- The load-bearing wire of a spectacle side, from the hinge to just ahead of the ear. An ear piece runs above it, and the buyer wants an open window at least 5 mm high between the two.
- Datum: the hinge screw, at the height of the wire's socket; distances are back and up.
- Hinge socket: level, 1.25 mm bore, from 4.6 back to its floor at 2.1. Its wall can be squeezed.
- A ferrule for the ear piece stands on the wire at 30.3 back, 5.6 down, where the wire falls at 26°. It needs a straight seat 1.9 mm long.
- A ring, 87.4 to 89.6 back, takes the wire's end in a level 1.25 mm hole, 4.15 down.
- The ear piece, 2.5 mm thick, passes 2 mm below datum height at 42 back.
- Load: 0.6 N sideways, 95 back, with no set.
- Sweat. 40,000 a year.

Both holes suit a 1.2 mm wire. At the socket's mouth the load gives 0.6 × 90.4 = 54 N mm, or 320 MPa. I take 301 stainless spring wire, which yields at about 1200 MPa and lets the side flex and return.

The hinge end is crimped, to keep its hardness. Two flats 0.15 mm deep are ground there on the inner and outer sides. Even if they took the whole moment, the stress would be 410 MPa.

From the socket the wire runs level, turns down on a 45 mm radius, reaches its lowest corner 42.5 mm back and 11.4 mm down, and rises to the ring. That leaves a window of about 7 mm. The corner's radius is 2.4 mm, so the inside is 1.8 mm, more than one wire diameter, as the bender needs. The ferrule's seat falls on the straight between the two bends. The last stretch is level, and it stops 0.3 mm short of the ring's rear face.

The model, in CadQuery:

```python
"""Temple wire."""

import math

import cadquery as cq

WIRE_ROOM = 0.3
NOTCH_AT, NOTCH_L, NOTCH_DEPTH = 0.9, 1.0, 0.15  # two flats near a spring wire's end, into which its socket is crimped
SHANK_L = 4.6
HINGE_SOCKET = 2.5
TEMPLE_D = 1.2
ARCH, POINT, RISE = (19, 0), (42.5, -11.7), (53.5, -5.6)
TEMPLE_RADII = (45, 2.4, 30, 30)
RING_AT = (88.5, -1.8)
RING_L = 2.2
BORE_ABOVE, SOCKET_BELOW = 0.8, 1.55  # from the ring's centre; the temple wire ends in the socket


def bent(corners, radii):
    """The centre line of a wire that is bent in the XZ plane."""
    points = [cq.Vector(*corner) for corner in corners]
    line = cq.Workplane("XZ").moveTo(*corners[0])
    for before, corner, after, radius in zip(points, points[1:], points[2:], radii):
        into, out = (corner - before).normalized(), (after - corner).normalized()
        setback = radius * math.tan(into.getAngle(out) / 2)
        start, end = corner - into * setback, corner + out * setback
        line = line.lineTo(start.x, start.y).tangentArcPoint((end.x, end.y), relative=False)
    return line.lineTo(*corners[-1]).wire()


start = SHANK_L - HINGE_SOCKET + WIRE_ROOM
level = RING_AT[1] - BORE_ABOVE - SOCKET_BELOW
into_ring = (RING_AT[0] - 2 * RING_L, level), (RING_AT[0] + RING_L / 2 - WIRE_ROOM, level)
path = bent([(start, 0), ARCH, POINT, RISE, *into_ring], TEMPLE_RADII)
d = TEMPLE_D

wire = cq.Workplane("YZ", origin=(start, 0, 0)).circle(d / 2).sweep(path)

notches = (
    cq.Workplane("XY", origin=(start + NOTCH_AT, 0, 0))
    .rarray(1, 2 * (d - NOTCH_DEPTH), 1, 2)
    .box(NOTCH_L, d, NOTCH_L)
)

result = wire.cut(notches)
```
